The stator core of a three-phase servo motor is a pile of 104 of these sheets: 1,040,000 sheets a year. Datum: the shaft axis, with the locating pin at 0°.
- The rotor has six poles and is 27.1 across; at 7000 rpm the field alternates at 350 Hz.
- Nine coils, each of 84 turns of wire 0.40 thick over its enamel, wound in place by a needle 1.2 thick that enters from the bore.
- The pile is held in an aluminium housing with a 49 H7 bore, which can be heated to 180 °C for fitting.
- A 2 mm pin stands in from the bore to radius 23.5 and fixes the angle. Peak torque is 2.8 N m.
- Insulating end pieces have pegs 1.4 across at radius 22.8, at ±80°.
- The pile must hold together before it is fitted.

A million sheets pay for a progressive die. At 350 Hz, 0.5 mm sheet of M400-50A is thin enough, and its strip comes with an insulating coat.

Nine teeth give each coil its own. They are 4.8 wide, and the slots open 2 mm to the bore, which lets the needle through. The bore is 28, for a 0.45 mm running gap.

The rim is 49.08, held to 49.03 to 49.11, so it is tight in every H7 bore when cold. The hot housing opens by 0.18 and drops over it. A notch 2.1 wide passes the pin, and two 1.5 mm holes take the pegs. All three lie behind teeth, where the yoke is deepest, and one falls behind each phase, so these cut-outs treat the phases alike.

Three half-sheared studs, 1.5 across and 0.25 high, press into the next sheet and lock the pile in the die. Studs on every sheet would also lock each pile to the one before it. So the first sheet blanked for each pile of 104 has three 1.48 holes right through in place of its studs, from punches that the die brings in once every 104 strokes. The second sheet's studs grip in these holes, 0.02 tight as in any other sheet. The model draws this form as `first_sheet`; its result is the sheet with studs, which makes up the other 103.

The model, in build123d:

```python
"""Lamination."""

from math import cos, radians, sin
from build123d import *

SQUARE = 55
DOWEL_D = 2
STATOR_D = 49
LAMINATION_T = 0.5
SHRINK = 0.08
TEETH = 9
STATOR_BORE = 28
TOOTH_PITCH = 360 / TEETH
TOOTH_W, SHOE_AT, SLOT_FLOOR, SLOT_MOUTH, SLOT_R = 4.8, 14.7, 21.5, 2, 0.5
PEG_AT = 22.8
PEG_ANGLE = 2 * TOOTH_PITCH
PEG_HOLE = 1.5
INTERLOCK_AT, INTERLOCK_D, INTERLOCK_H, INTERLOCK_GRIP = 21, 1.5, 0.25, 0.02  # half-sheared pegs stack the sheets in line
STATOR_PIN_L = 4
NOTCH_W = DOWEL_D + 0.1
NOTCH_PLAY = 0.15
NOTCH_FLOOR = SQUARE / 2 - STATOR_PIN_L - NOTCH_PLAY
UP = (Align.CENTER, Align.CENTER, Align.MIN)
CUT = Mode.SUBTRACT


def polar(r, angle):
    return r * cos(radians(angle)), r * sin(radians(angle))


def turned_by(point, angle):
    return Vector(*point).rotate(Axis.Z, angle)


def rounded_outline(corners):
    """A sketch through (x, y, corner radius) points."""
    with BuildSketch() as outline:
        Polygon(*[(x, y) for x, y, _ in corners], align=None)
        for x, y, r in corners:
            if r:
                fillet(outline.vertices().sort_by_distance((x, y, 0))[0], r)
    return outline.sketch


def beside_tooth(along, across):
    """A point of the slot on x, measured along and across the tooth below it."""
    point = turned_by((along, across), -TOOTH_PITCH / 2)
    return point.X, point.Y


HALF_COS, HALF_SIN = cos(radians(TOOTH_PITCH / 2)), sin(radians(TOOTH_PITCH / 2))


def along_tooth(x, across):
    """How far along a tooth a point lies that has this x in the slot beside it."""
    return (x - across * HALF_SIN) / HALF_COS


def slot_x(along, y):
    """The x in a slot of a point that lies this far along the tooth and y from the slot's middle."""
    return (along - y * HALF_SIN) / HALF_COS


def slot_wall(inset, radius):
    """Corners of a slot's lower half, at the shoe and at the floor, set in by inset."""
    flank = TOOTH_W / 2 + inset
    return [(*beside_tooth(along, flank), radius) for along in (SHOE_AT + inset, along_tooth(SLOT_FLOOR - inset, flank))]


def both_sides(half):
    return half + [(x, -y, r) for x, y, r in half[::-1]]


def slot_corners():
    return both_sides([(STATOR_BORE / 2 - 1, -SLOT_MOUTH / 2, 0), (slot_x(SHOE_AT, SLOT_MOUTH / 2), -SLOT_MOUTH / 2, 0.3), *slot_wall(0, SLOT_R)])


PEG_SPOTS = [polar(PEG_AT, side * PEG_ANGLE) for side in (1, -1)]
INTERLOCK_SPOTS = [polar(INTERLOCK_AT, 120 * k) for k in range(3)]
NOTCH_CORNERS = both_sides([(STATOR_D / 2 + 0.4, -NOTCH_W / 2, 0), (NOTCH_FLOOR, -NOTCH_W / 2, 0.3)])


def toothed_ring(outside, bore):
    with BuildSketch() as ring:
        Circle(outside / 2)
        Circle(bore / 2, mode=CUT)
        with PolarLocations(0, TEETH, TOOTH_PITCH / 2):
            add(rounded_outline(slot_corners()), mode=CUT)
        add(rounded_outline(NOTCH_CORNERS), mode=CUT)
    return ring.sketch


with BuildPart() as blank:
    extrude(toothed_ring(STATOR_D + SHRINK, STATOR_BORE), amount=LAMINATION_T)
    with Locations(PEG_SPOTS):
        Hole(PEG_HOLE / 2)

with BuildPart() as first_sheet:  # blanked first for each pile: without studs, it doesn't lock to the pile before
    add(blank.part)
    with Locations(INTERLOCK_SPOTS):
        Hole((INTERLOCK_D - INTERLOCK_GRIP) / 2)

with BuildPart() as lamination:  # all the other sheets
    add(blank.part)
    with Locations(INTERLOCK_SPOTS):
        Cylinder(INTERLOCK_D / 2, LAMINATION_T + INTERLOCK_H, align=UP)
        Cylinder((INTERLOCK_D - INTERLOCK_GRIP) / 2, INTERLOCK_H, align=UP, mode=CUT)

result = lamination.part
```
